A rotary mower's cutter hangs directly on the engine's crankshaft. I need the piece between the two.

All heights are above the shaft's lower end. The shaft is 25 mm in diameter, with an 8 mm key that stands 3 mm proud and reaches down to 12 mm, its last 4 mm rounded. A belt pulley already sits on the shaft with its lower face at 44 mm. Your piece must hold it up against the shaft's shoulder. A 3/8-24 bolt in the shaft's end pulls everything together through a washer 36 mm across.

The cutter is a flat steel bar 6.35 mm thick, with a 40.3 mm centre hole and two 11 mm holes at 32 mm radius. Its top face belongs at 6 mm. A fixed guard with a 48 mm hole surrounds the shaft from 27 to 28.5 mm.

The engine runs at 3,000 rpm and peaks at 14 N m, and blades hit stones. 400 pieces a year.

One clamped stack has to carry pulley and cutter, so length matters most. From the pulley's face at 44 mm to the cutter's seat at 6 the piece is 38 long. An 8 mm pilot below that ends 2 mm past the shaft, so the washer presses on the piece and not on the shaft's end.

It is turned from C45 bar, drilled, tapped and broached. At 14 N m the key presses with 1,120 N on 28 × 3 mm, only 13 MPa, which leaves plenty for stone strikes.

The pilot is 40 mm across and centres the bar, so the two M10 bolts needn't. Their threads run through a 10 mm flange, 88 across, set at right angles to the keyway. The sleeve above is also 40 mm: it clears the guard by 4 mm and keeps 4.2 mm of wall over the keyway. A 2 mm bevel eases the corner between sleeve and flange.

The model, in CadQuery:

```python
"""Blade adapter, drawn upside down: z = 0 is the cutter's seat, 6 mm above the shaft's lower end, and z runs down the shaft."""

import cadquery as cq

KEYWAY = {5: 2.3, 8: 3.3}  # depth in a hub, by the key's width, DIN 6885
EDGE = 0.5  # lead-in chamfer of turned pieces
CRANK_D = 25
CRANK_KEY = (8, 7, 50)
ADAPTER_L, ADAPTER_D, ADAPTER_FLANGE_D, ADAPTER_FLANGE_T, ADAPTER_PILOT_L = 38, 40, 88, 10, 8
CARRIER_BOLT_R = 32


def turned(points):
    """Revolves an outline of (radius, z) about z."""
    return cq.Workplane("XZ").polyline(points).close().revolve(360, (0, 0), (0, 1))


def keyway(bore, width):
    """A keyway along +x through a hub, to be cut from it."""
    return cq.Workplane("XY").box(bore / 2 + KEYWAY[width], width, 200, centered=(False, True, True))


def flanged_outline(bore, pilot_d, pilot_l, flange_d, flange_t, sleeve_d, back):
    """(radius, z) round a hub whose flange face lies on z = 0, with the pilot above it."""
    b, p, f, s, c = bore / 2, pilot_d / 2, flange_d / 2, sleeve_d / 2, EDGE
    return [(b, pilot_l - c), (b + c, pilot_l), (p - c, pilot_l), (p, pilot_l - c), (p, 0), (f - c, 0), (f, -c),
            (f, c - flange_t), (f - c, -flange_t), (s + 2, -flange_t), (s, -flange_t - 2), (s, c - back), (s - c, -back), (b + c, -back), (b, c - back)]


adapter = (
    turned(flanged_outline(CRANK_D, ADAPTER_D, ADAPTER_PILOT_L, ADAPTER_FLANGE_D, ADAPTER_FLANGE_T, ADAPTER_D, ADAPTER_L))
    .copyWorkplane(cq.Workplane("XY"))
    .polarArray(CARRIER_BOLT_R, 90, 360, 2)
    .hole(10)  # M10
    .cut(keyway(CRANK_D, CRANK_KEY[0]))
)

result = adapter
```
